We need the flange that joins an aluminium forearm to the turning collar at a robot's elbow. Datum is the collar's front face, forward positive.

The collar is 178 across. It has a 154 bore behind that face and sixteen M5 threads, 12 deep, on a 167 circle, plus a 5 mm pin at radius 83.5. The forearm's end face must lie at +44. It is 154 across, with a spigot of 116, 4 mm long, eight M8 threads on a 134 circle and a hole for an 8 mm pin at radius 67. Each pin lies midway between two threads of its circle, and the two pins are in line. The forearm goes onto your flange on the bench. The collar joint is made last, on the robot, with a key from outside along the forearm. Cables pass through a 90 mm way. It sees 553 N m of torque and about 1,200 N m of bending, or 2,150 in a rare shock. Air inside must be able to breathe. 200 a year.

The order of fitting shapes this piece: one joint is made from behind on the bench, the other from outside on the robot.

The eight M8 screws therefore enter from the rear, with heads sunk 12 mm, and reach through the 48 mm length into the forearm. The sixteen M5 sit in a 178 rim, 10 thick. In front of it the body is only 156 across, so heads on the 167 circle clear it and a key runs straight in. A neck of 150, 8 mm wide, gives those heads another 3 mm.

It is turned from C45, because the neck leaves just 3.5 mm of metal outside the M8 holes. A 154 spigot centres it in the collar, and a recess of 116, 5 deep, takes the forearm's 4 mm spigot without bottoming. The bore is 96. A 6 mm hole through the side wall lets the air breathe.

The part in FreeCAD (millimetres):

```python
"""Roll flange. z runs forward, and the collar's front face lies at z = 265."""

import math
import FreeCAD as App
import Part
from FreeCAD import Vector

CAP_SCREW = {  # ISO 4762: pitch, head, hexagon, clearance hole, counterbore
    3: (0.5, 5.5, 2.5, 3.4, 6.5), 4: (0.7, 7, 3, 4.5, 8), 5: (0.8, 8.5, 4, 5.5, 10), 6: (1, 10, 5, 6.6, 11),
    8: (1.25, 13, 6, 9, 15), 10: (1.5, 16, 8, 11, 17.5), 12: (1.75, 18, 10, 13.5, 20), 16: (2, 24, 14, 17.5, 26),
}
DOWEL_LONG = {3: 24, 4: 12, 5: 12, 6: 16, 8: 20, 10: 24, 12: 28, 16: 40}  # ISO 8734, by diameter


def holes(face, spots, d, depth, sink_d=0, sink=0):
    """Like holes in one face, whose z points out of the metal."""
    return face, spots, d, depth, sink_d, sink


def passing(face, spots, size, depth, sink=0):
    return holes(face, spots, CAP_SCREW[size][3], depth, CAP_SCREW[size][4] if sink else 0, sink)


def dowelled(face, d, *spots):
    """The holes, from an undersize reamer, into which dowels are pressed by half their length."""
    return holes(face, spots, d - (SEATED if d < 8 else 2 * SEATED), DOWEL_LONG[d] / 2 + 1)


def slipping(face, d, *spots):
    """The holes that slide over them."""
    return holes(face, spots, d + SNUG, DOWEL_LONG[d] / 2 + 1)


def polar(radius, angle):
    return radius * math.cos(math.radians(angle)), radius * math.sin(math.radians(angle))


def ring(radius, count, start=0):
    return [polar(radius, start + 360 * k / count) for k in range(count)]


def above(z):
    return App.Placement(Vector(0, 0, z), App.Rotation())


def below(z):
    return App.Placement(Vector(0, 0, z), App.Rotation(Vector(1, 0, 0), 180))


SLIP, WIDE_SLIP = 0.04, 0.06  # a pilot's play, off the shaft, as H7/g6 gives it: up to 180 across, and above
SEATED = 0.01
SNUG = 0.02  # play round a dowel


def spigot_for(seat_d):
    return seat_d - (SLIP if seat_d <= 180 else WIDE_SLIP)


COLLAR_D = 178
COLLAR_TO = 265
COLLAR_BORE = 154
ROLL_RIM, ROLL_NECK, ROLL_TO, ROLL_D, ROLL_BORE = 275, 283, 309, 156, 96
ROLL_SPOTS = ring(83.5, 16, 11.25)
FOREARM_SPOTS = ring(67, 8, 22.5)
ROLL_DOWEL = (5, (83.5, 0))
FOREARM_DOWEL = (8, (67, 0))
FOREARM_SPIGOT_D = 116
FOREARM_SPIGOT = 4
ROLL_HOLES = passing(above(ROLL_RIM), ROLL_SPOTS, 5, ROLL_RIM - COLLAR_TO)
ROLL_SINKS = passing(below(COLLAR_TO - 4), FOREARM_SPOTS, 8, ROLL_TO - COLLAR_TO + 4, 12)  # the forearm is screwed on from behind the roll flange
ROLL_DOWELS = [slipping(below(COLLAR_TO), *ROLL_DOWEL), dowelled(above(ROLL_TO), *FOREARM_DOWEL)]
ROLL_VENT = holes(
    App.Placement(Vector(*polar(ROLL_D / 2, -10), 296), App.Rotation(Vector(0, 0, 1), Vector(*polar(1, -10), 0))),
    [(0, 0)], 6, (ROLL_D - ROLL_BORE) / 2 + 1)
ROLL_FLANGE = (
    COLLAR_TO - 4,
    [(spigot_for(COLLAR_BORE), COLLAR_TO), (COLLAR_D, ROLL_RIM), (ROLL_D, ROLL_TO)],
    [(ROLL_BORE, ROLL_TO - FOREARM_SPIGOT - 1), (FOREARM_SPIGOT_D, ROLL_TO)],
    [(ROLL_D - 6, ROLL_RIM, ROLL_NECK)],
)


def spun(profile):
    """A solid of revolution about z from (radius, z) corners."""
    points = [Vector(r, 0, z) for r, z in profile]
    face = Part.Face(Part.makePolygon(points + points[:1]))
    return face.revolve(Vector(0, 0, 0), Vector(0, 0, 1), 360)


def drill(piece, *sets):
    """Cuts holes in the piece."""
    cutters = []
    for face, spots, d, depth, sink_d, sink in sets:
        for x, y in spots:
            tools = [Part.makeCylinder(d / 2, depth + 1, Vector(x, y, -depth))]
            if sink:
                tools.append(Part.makeCylinder(sink_d / 2, sink + 1, Vector(x, y, -sink)))
            cutters += [tool.transformed(face.toMatrix()) for tool in tools]
    return piece.cut(cutters)


def contour(start, steps, edge, side=1):
    """The (radius, z) corners of a row of steps with their edges broken; side is -1 in a bore."""
    points = []
    for k, (d, end) in enumerate(steps):
        before, after = (min(edge, side * (d - steps[n][0]) / 4) if 0 <= n < len(steps) else edge for n in (k - 1, k + 1))
        r = d / 2
        points += [(r - side * before, start), (r, start + before)] if before > 0.1 else [(r, start)]
        points += [(r, end - after), (r - side * after, end)] if after > 0.1 else [(r, end)]
        start = end
    return points


def turned(start, outside, inside, grooves, edge=0.5):
    """The solid of a turned piece, in steps of (diameter, up to z) from z = start upward."""
    solid = spun(contour(start, outside, edge) + contour(start, inside, edge, -1)[::-1])
    for d, low, high in grooves:  # diameter, from z, to z
        top = max(size for size, end in outside if low < end) / 2
        solid = solid.cut(spun([(d / 2, low), (top + 1, low), (top + 1, high), (d / 2, high)]))
    return solid.removeSplitter()


flange = turned(*ROLL_FLANGE)
flange = drill(flange, ROLL_HOLES, ROLL_SINKS, ROLL_VENT, *ROLL_DOWELS)

result = flange.removeSplitter()
Part.show(result)
```
